For service, the 24 V supply of a benchtop instrument must slide out at the rear while everything above stays in place. Design what holds it. In mm: x forward, y right, z above the bench.

The supply measures 159 x 97 x 30 and weighs 0.48 kg. It stands on edge with its back at y 159.7, centred on x -38, z 95. Its back has M3 threads at ±58.5 along and ±38.5 up from there.

Behind it, a fixed wall has its face at y 165.7. That wall's foot gives a flat seat at z 20.3, from y 131 outward. Two M4 screws come up through it at x -85 and -5, y 143. Nuts 8 wide and 2 high stand on the seat at x -110 and 20, y 143, and one at x -168 that is 5.1 high with its screw's end.

With the rear panel off, the way out is bounded on the right by a flange at y 155.5. The order is for 600 a year.

The supply's threads are in its back, where a fixed wall would hide the screws. So it is screwed to a plate of its own first, and the two go in together. The plate is aluminium 5052-H32, 2.28 mm thick, laser-cut, folded and tumbled. The M3 heads behind it keep 2 mm from the wall.

A foot 30 mm wide folds left under the supply. The M4 screws at y 143 lie almost below the supply's middle at y 144.7, so its 4.7 N hardly tips the bracket. Press-in nuts in the foot let both screws be driven from under the instrument.

The foot is 110 mm long, from x -100 to 10, and fits between the two nuts on the seat. The plate above is wider, 136 mm, to reach the supply's holes.

To come out, the bracket rises 6 mm, which clears the tallest nut and its screw, and moves 10 mm left. Its screw heads then pass the flange with 1.8 mm to spare.

The model, in OpenSCAD:

```openscad
// Supply bracket. Held by two screws from below, it comes out at the rear with the supply.
// x and z are the instrument's; y is 0 at the plate's back, which stands at y 162 in the instrument.

$fn = 96;
eps = 0.01;

CLINCH_HOLE = 5.4;  // M4
THICK = 3.04;
THIN = 2.28;
LOW = 15;
FLOOR = LOW + THICK;
BRACKET_SCREWS = [[-85, 143], [-5, 143]];
BRACKET_Y = 162;
SUPPLY_AT = [-38, 95];
SUPPLY_HOLES = [for (x = [-58.5, 58.5], y = [-38.5, 38.5]) [x, y]];

x0 = BRACKET_SCREWS[0][0];
x1 = BRACKET_SCREWS[1][0];
low = FLOOR + THIN;

module bores(d, places, deep = 12) {
    for (p = places)
        translate(p)
            cylinder(d = d, h = 2 * deep, center = true);
}

// Sheet bent along x: the outer corner of the fold is at the origin, the flange points to -y.
module flange(length, height, t = THIN) {
    top = 2.5 * t + eps;
    steps = $fn / 4;
    function bend(r, a) = [-2 * t + r * cos(a), 2 * t + r * sin(a)];

    rotate([90, 0, 90])
        linear_extrude(length, center = true)
            polygon(concat(
                [[-height, 0]],
                [for (i = [0 : steps]) bend(2 * t, -90 + 90 * i / steps)],
                [[0, top], [-t, top]],
                [for (i = [0 : steps]) bend(t, -90 * i / steps)],
                [[-height, t]]
            ));
}

module plate() {
    z0 = low + 2.5 * THIN;
    z1 = SUPPLY_AT[1] + 47;

    rotate([90, 0, 0])
        linear_extrude(THIN)
            offset(r = 3) offset(delta = -3)
                translate([SUPPLY_AT[0] - 68, z0])
                    square([2 * 68, z1 - z0]);
}

difference() {
    union() {
        plate();
        translate([(x0 + x1) / 2, 0, low])
            flange(x1 - x0 + 30, 30);
    }
    translate([0, -BRACKET_Y, low])
        bores(CLINCH_HOLE, BRACKET_SCREWS);
    translate([SUPPLY_AT[0], -THIN, SUPPLY_AT[1]])
        rotate([90, 0, 0])
            bores(3.4, SUPPLY_HOLES);
}
```
